Forty lifts a year need a cap that ties the tops of two guide posts together and steadies the lead screw. Datum: the lift's main axis and the posts' top faces; x forward, y right.

- Posts: 16 mm thick, tapped M6, at (±25, −45).
- Lead screw at (0, −64). Its upper bearing, 22 mm outside and 11 high, starts level with the posts' tops. The bearing at the screw's foot holds it lengthwise, so this one must be free to shift a little.
- Limit sensor: thread M8×1, at (−21, −68), looking down.
- Stop rod: rises against the cap's underside at (21, −68). If the drive stalls there, it pushes with 1900 N.
- A sheet guard lies on top.

A round flange, 70 mm across, rises past the cap on the main axis and must not touch it. Room air.

The cap is a plain block of 6061, milled from flat bar: 74 × 41.5 × 14 mm. Aluminium is enough here, and at 40 a year milling needs no tooling.

The bearing's seat is 22.02 mm wide and 11.1 mm deep, so the bearing can slide 0.1 mm and the screw is never squeezed between its two bearings. Above it remain 2.9 mm with an 18 mm hole, which leaves a lip over the outer ring only.

The stop rod pushes 23 mm to the left of the line of the posts. If only the half of the cap on that side works, the section at the post's hole sees 1900 × 23 / (30 × 14²/6) = 45 MPa, far below 6061's yield of about 240.

The holes for the posts' M6 screws are 6.6 mm, so the cap can settle on the lead screw's line before it is tightened. Its right edge is 36.5 mm from the main axis and clears the rising flange by 1.5 mm.

CAD program (FreeCAD, mm):

```python
"""Lift cap."""

import FreeCAD as App
import Part
from FreeCAD import Vector

CLEAR = {3: 3.4, 4: 4.5, 5: 5.5, 6: 6.6, 8: 9}  # clearance holes
SLIP = 0.02
LIFT_CAP_T = 14
GUIDES_AT = [(-25, -45), (25, -45)]
LEAD_BEARING = (8, 22, 11)
LEAD_SHOULDER = 18
LEAD_FLOAT = 0.1
LEAD_Y = -64
LIMITS_AT = [(35, -66), (-21, -68)]
LIMIT_THREAD = (8, 1)


def block(x0, x1, y0, y1, z0, z1, r=0):
    box = Part.makeBox(x1 - x0, y1 - y0, z1 - z0, Vector(x0, y0, z0))
    if r:
        upright = [e for e in box.Edges if e.BoundBox.ZLength > (z1 - z0) / 2]
        box = box.makeFillet(r, upright)
    return box


def rod(d, z0, z1, places):
    return [Part.makeCylinder(d / 2, z1 - z0, Vector(x, y, z0)) for x, y in places]


def make_lift_cap():
    cap = block(-37, 37, -78, -36.5, 0, LIFT_CAP_T, 2)
    bores = rod(CLEAR[6], 0, LIFT_CAP_T, GUIDES_AT)
    bores += rod(LEAD_BEARING[1] + SLIP, 0, LEAD_BEARING[2] + LEAD_FLOAT, [(0, LEAD_Y)])
    bores += rod(LEAD_SHOULDER, 0, LIFT_CAP_T, [(0, LEAD_Y)])
    bores += rod(LIMIT_THREAD[0], 0, LIFT_CAP_T, LIMITS_AT[1:])
    for bore in bores:
        cap = cap.cut(bore)
    return cap.removeSplitter()


result = make_lift_cap()
Part.show(result)
```
